To free a cable arm from its rail, a technician presses a button that bends a flat steel latch spring.

- The spring is 0.46 mm thick and 8 mm wide at the button, with a 3.1 mm hole.
- The button reaches out through an 11 mm hole in a steel plate. The rim of that hole lies 2.9 mm from the spring's face.
- The latch is free after 1 mm of travel. Beyond about 1.3 mm the spring is bent needlessly, so the finger should meet the rim by then.
- Thumb force: up to 30 N.
- It must be easy to spot in a dim rack, and meet UL 94 V-0 in 60 °C air.
- 300,000 a year.

Travel sets the height. At 4.1 mm the button stands 1.2 mm above the rim, so pressing it flush frees the latch and the rim then stops the finger. A diameter of 10 mm leaves 0.5 mm all round in the hole for the tilt of the bending spring.

It is moulded in blue V-0 PC-ABS, solid, with 2 degrees of draft and a 0.6 mm radius on the pressed edge.

A separate fastener would be one more piece to fit. A plain 3 mm stud goes through the hole instead and is heat staked to a head 4.6 mm across and 0.8 mm high. Before staking, the stud is about 2.3 mm long, which holds the head's volume. Thumb force presses the button's broad face onto the spring, so the staked head only has to keep it in place.

CAD program (FreeCAD, mm):

```python
"""Button."""

import math

import FreeCAD as App
import Part
from FreeCAD import Vector

BUTTON_D = 10
BUTTON_H = 4.1
STUD_D, STUD_HEAD = 3, (4.6, 0.8)
LATCH_T = 0.46
staked = True

head_d, head_h = STUD_HEAD
top_r = BUTTON_D / 2 - BUTTON_H * math.tan(math.radians(2))
button = Part.makeCone(BUTTON_D / 2, top_r, BUTTON_H)
top = max(button.Faces, key=lambda f: f.CenterOfMass.z)
button = button.makeFillet(0.6, top.Edges)

stud_h = LATCH_T + head_h * (1 if staked else (head_d / STUD_D) ** 2)
stud = Part.makeCylinder(STUD_D / 2, stud_h, Vector(0, 0, -stud_h))
button = button.fuse(stud)
if staked:
    head = Part.makeCylinder(head_d / 2, head_h, Vector(0, 0, -LATCH_T - head_h))
    button = button.fuse(head)

result = button.removeSplitter()
Part.show(result)
```
